Between a robot's shoulder and elbow, two end fittings have to be joined stiffly and without play. Their shoulders stand 364.1 mm apart, and each fitting has a 93.7 mm spigot, 28 mm long. Both spigots have two reamed 6 mm cross holes, 14 mm from the shoulder: at 45° and 225° on the first, at 135° and 315° on the second. The link bears 300 N m of bending in use and 568 N m in a hard stop, and its sag under load shows directly at the hand. A bundle of wires runs through it. Keep within 110 mm across; the mass is carried by the shoulder motor. Make 600 a year.

Stiffness for little mass means a large diameter and a thin wall. I take a drawn tube of 6063-T6, 100 mm outside and 3 mm thick. Its section modulus is 21,500 mm³, so 300 N m gives 14 MPa and a hard stop 26. Sag decides, not strength: a 60 mm tube with the same wall would bend about five times as much.

The bore of 94 mm leaves 0.15 mm round the spigots, a proper gap for structural epoxy. Glue spreads the load over the whole 28 mm lap and leaves no play, where screws in a 3 mm wall would work loose.

Two 6 mm holes at each end, 14 mm in, take dowels through tube and spigot. They fix length and angle while the glue sets. The drawn surface needs no turning; the ends are faced and the holes reamed before painting. The holes and the last 28 mm of the bore at each end are masked from the paint, and the bore there is abraded and degreased just before gluing: on paint or drawing grease the epoxy would hold no better than that film does.

CAD program (build123d, mm):

```python
"""Upper arm tube."""

from dataclasses import dataclass
from typing import NamedTuple
from build123d import *

UPPER_ARM = 636.1  # J2 to J3
EDGE = 0.3  # broken edge
WASHER = 0.5  # sealing washer
PITCH = {2.5: 0.45, 3: 0.5, 4: 0.7, 5: 0.8, 6: 1, 8: 1.25, 10: 1.5}
CAP_WALL = 2
DRIVE_BOARD = 2
NUT_Z = 0.5
NUT_THICK = 2.5
PRESSURE_PLATE, LINING, COLLAR = 1, 0.5, 1.4


class Gear(NamedTuple):
    """Strain wave cup set with a hollow wave generator"""
    size: int
    d: float
    width: float
    circle: float
    screw: int
    cup: float
    boss: float
    bore: float
    boss_circle: float
    lasting: int
    peak: int
    momentary: int  # in an emergency stop
    grams: tuple


class Roller(NamedTuple):
    """Bolted crossed roller bearing"""
    bore: int
    d: int
    width: int
    race: float
    count: int
    inner_circle: float
    outer_circle: float
    screw: int
    grams: tuple


class Motor(NamedTuple):
    """Frameless 48 V torque motor"""
    d: int
    stack: int
    coil: float
    gap: float
    bore: int
    rim: float
    slots: int
    torque: float
    amps: float
    grams: tuple


class Ball(NamedTuple):
    """Sealed thin section ball bearing"""
    bore: int
    d: int
    width: int
    grams: int


class Stack(NamedTuple):
    """Hollow shaft, brake, encoders and board"""
    name: str
    tube: int
    tube_foot: int
    tube_bore: int
    seal: tuple  # outer diameter, width
    support: Ball
    rear: Ball
    hub: tuple  # thread, across flats
    nut: tuple  # diameter, across flats
    disc: int  # the clutch's friction faces
    star: tuple  # tip radius, thickness, width of a tooth
    spring: tuple  # outer diameter, fitted height
    solenoid: tuple  # length, width, height
    bolt: tuple  # diameter, height of its axis, length of the release knob
    bolt_spring: float  # newtons
    ring: tuple  # outer radius of the output ring, both radii of the motor ring, thickness
    tracks: tuple  # pole pairs and pole width of the output ring, and of the motor ring
    posts: tuple  # circle radius, lower post, upper post
    board: float
    board_bore: float
    notch: float  # radius to which the wire notches reach


class Coupling(NamedTuple):
    """A skirt over a spigot, with a circle of radial countersunk screws and a dowel that clocks it."""
    r: float
    skirt: float
    wall: float
    depth: float
    screw: int
    length: int
    count: int
    dowel: int

    @property
    def fit(self):
        return self.r - self.skirt

    @property
    def bore(self):
        return self.fit - self.wall


@dataclass
class Module:
    """One size of joint. z runs along its axis from the output face to the cap; the port for the neighbour looks along +x."""
    name: str
    output: Coupling
    port: Coupling
    port_x: float
    port_z: float
    wall: float
    web: float
    band: float
    hub: float
    plate: float
    seam: float
    rim_slant: float
    cap_round: float
    gear: Gear
    roller: Roller
    motor: Motor
    front: Ball
    stack: Stack
    lengths: dict
    cam_screw: int
    spring: tuple  # thickness and free height of the brake's disc spring
    bush: float  # outer diameter of the grommet that grips the wires

    def __post_init__(self):
        self.r = self.output.r
        self.room = self.r - self.wall
        self.teeth = self.gear.size * 2.54 / 2  # pitch radius
        self.z_roller = self.output.depth + self.web
        self.z_hub = self.z_roller + self.roller.width
        self.z_cup = self.z_hub + self.hub
        self.z_spline = self.z_cup + self.gear.cup
        self.z_plate = self.z_spline + self.gear.width
        self.z_carrier = self.z_plate + self.plate
        self.z_stator = self.z_plate + self.front.width + 2 + self.motor.coil
        self.z_roof = self.z_stator + self.motor.stack + self.motor.coil + 1
        self.z_rear = self.z_roof + 1
        self.z_top = self.z_rear + self.stack.rear.width
        self.z_deck = self.z_top + (BRAKE_PLATE if self.stack is WRIST_STACK else 0)
        self.z_support = self.z_stator + self.motor.stack - 0.5 - self.stack.support.width
        self.z_spring = self.z_top + NUT_Z + NUT_THICK
        self.z_pressure = self.z_spring + self.stack.spring[1]
        self.z_star = self.z_pressure + PRESSURE_PLATE + LINING
        self.z_collar = self.z_star + self.stack.star[1] + LINING
        self.z_end = self.z_collar + COLLAR  # of rotor shaft and brake hub
        self.z_board = self.z_deck + self.stack.posts[1]
        self.z_well = self.z_board + DRIVE_BOARD + self.stack.posts[2]
        self.z_cap = self.z_well + CAP_WALL + WASHER + 1.7
        self.z_band = self.output.depth + 1.3
        self.collar = self.front.bore / 2 + 1.2
        self.cam_circle = (self.stack.seal[0] + self.front.bore) / 2
        self.lead_z = self.z_roof + 0.1 - self.motor.coil / 2


BRAKE_PLATE = 3
ARM_STACK = Stack("Arm", tube=25, tube_foot=22, tube_bore=20, seal=(38, 7), support=Ball(25, 37, 7, 22), rear=Ball(30, 42, 7, 26), hub=(35, 33), nut=(44, 41), disc=48,
                  star=(28, 3, 7.5), spring=(48, 1.2), solenoid=(18, 16, 12), bolt=(5, 7, 1.5), ring=(17.2, 21, 28, 2.5), tracks=((32, 1.5), (64, 1.28)),
                  bolt_spring=1.2, posts=(40, 15, 25), board=52, board_bore=6.5, notch=42)
WRIST_STACK = Stack("Wrist", tube=15, tube_foot=14, tube_bore=12, seal=(21, 3), support=Ball(15, 21, 4, 4), rear=Ball(20, 27, 4, 6), hub=(24, 22.5), nut=(30, 28), disc=34,
                    star=(21.6, 2, 6), spring=(33, 0.7), solenoid=(14, 11, 7), bolt=(3, 3.5, 0), ring=(14.5, 15, 22, 2), tracks=((32, 1.28), (32, 2)),
                    bolt_spring=0.35, posts=(32.5, 10, 15), board=36.5, board_bore=5, notch=30)
LARGE_FACE = Coupling(73, 5, 8, 13, 5, 12, 12, 4)
MEDIUM_FACE = Coupling(60, 5, 8, 13, 5, 12, 8, 4)
NECK_FACE = MEDIUM_FACE._replace(r=56)  # upper arm to J3
LARGE = Module("Large", LARGE_FACE, LARGE_FACE, port_x=76, port_z=106, wall=4.5, web=8, band=11, hub=14, plate=4, seam=180, rim_slant=12, cap_round=12,
               gear=Gear(40, 135, 17, 120, 6, 28.6, 64, 32, 50, 372, 568, 1080, (850, 340, 420)), roller=Roller(55, 120, 15, 85, 8, 65, 105, 5, (631, 369)),
               motor=Motor(100, 32, 6, 75, 62, 2.5, 24, 4.9, 20, (544, 355, 334)), front=Ball(65, 80, 7, 66), stack=ARM_STACK,
               lengths=dict(roller=18, output=35, cup=20, spline=35, cam=12, solenoid=8), cam_screw=4, spring=(0.7, 1.7), bush=17)
MEDIUM = Module("Medium", MEDIUM_FACE, NECK_FACE, port_x=66, port_z=76, wall=4, web=7, band=10, hub=13, plate=4, seam=158, rim_slant=12, cap_round=10,
                gear=Gear(32, 110, 14, 100, 5, 23.8, 52, 26, 40, 216, 333, 647, (445, 178, 220)), roller=Roller(35, 95, 15, 66, 8, 45, 83, 4, (371, 249)),
                motor=Motor(85, 23, 5.5, 63, 51, 2.2, 18, 2.4, 15, (291, 170, 191)), front=Ball(55, 68, 7, 48), stack=ARM_STACK,
                lengths=dict(roller=18, output=30, cup=16, spline=30, cam=12, solenoid=8), cam_screw=4, spring=(0.6, 1.55), bush=15)
UPPER_TUBE = 100
TUBE_WALL = 3
TUBE_PIN = 6
TUBE_PIN_Z = 14
UPPER_ROOT = 92
UPPER_NECK = 38
UPPER_TUBE_LENGTH = UPPER_ARM - LARGE.port_x - MEDIUM.port_x - UPPER_ROOT - UPPER_NECK


class Holes(NamedTuple):
    """Like holes. Each place lies on the face, its z pointing out of it."""
    name: str
    places: list
    d: float
    depth: float
    kind: str = "drill"  # or tap, ream
    blind: bool = False
    counterbore: tuple = ()  # diameter, depth
    countersink: float = 0
    fine: float = 0  # pitch, if not coarse

    @property
    def pitch(self):
        return self.fine or PITCH[self.d]

    @property
    def drill(self):
        """Diameter and full depth of the drilled hole."""
        if self.kind == "tap":
            return round(self.d - self.pitch, 2), self.depth + 1.6 * self.pitch * self.blind
        if self.kind == "ream":
            return round(self.d) - 0.25, self.depth + 0.6 * self.blind
        return self.d, self.depth


def cut_holes(patterns):
    """Cuts hole patterns into the part that is being built."""
    for holes in patterns:
        d, depth = holes.drill
        corners = [(0, EDGE)]
        if holes.counterbore:
            wide, deep = holes.counterbore
            corners += [(wide / 2, EDGE), (wide / 2, -deep), (holes.d / 2, -deep)]
        elif holes.countersink:
            corners += [(holes.countersink / 2 + EDGE, EDGE), (holes.d / 2, (holes.d - holes.countersink) / 2)]
        else:
            corners += [(holes.d / 2, EDGE)]
        corners += [(holes.d / 2, -holes.depth)]
        if depth > holes.depth:
            corners += [(d / 2, -holes.depth), (d / 2, -depth)]
        corners += [(0, -depth - 0.3 * d * holes.blind)]
        tool = revolve(half_section(*corners), Axis.Z, mode=Mode.PRIVATE)
        with Locations(*holes.places):
            add(tool, mode=Mode.SUBTRACT)


def outline(plane, *corners):
    """A closed sketch. A third number at a corner is its chamfer, or its radius if negative."""
    with BuildSketch(plane) as sketch:
        Polygon(*[corner[:2] for corner in corners], align=None)
        for u, v, size in (corner for corner in corners if len(corner) == 3):
            vertex = sketch.vertices().sort_by_distance((u, v, 0))[0]
            chamfer(vertex, size) if size > 0 else fillet(vertex, -size)
    return sketch.sketch


def half_section(*corners):
    return outline(Plane.XZ, *corners)


def ring_section(inner, outer, z0, z1, edge=EDGE):
    return half_section(*[(r, z, edge) if edge else (r, z) for r, z in ((inner, z0), (outer, z0), (outer, z1), (inner, z1))])


def radial(r, z, angles):
    return [Rot(0, 0, angle) * Pos(r, 0, z) * Rot(0, 90, 0) for angle in angles]


def tube_section(d, length):
    return ring_section(d / 2 - TUBE_WALL, d / 2, 0, length)


def tube_holes(d, length):
    return [Holes("dowels", radial(d / 2, TUBE_PIN_Z, (45, 225)) + radial(d / 2, length - TUBE_PIN_Z, (135, 315)), TUBE_PIN, TUBE_WALL + 0.5, "ream")]


d = UPPER_TUBE
length = UPPER_TUBE_LENGTH
section = tube_section(d, length)
holes = tube_holes(d, length)

with BuildPart() as piece:
    revolve(section, Axis.Z)
    cut_holes(holes)

result = piece.part
```
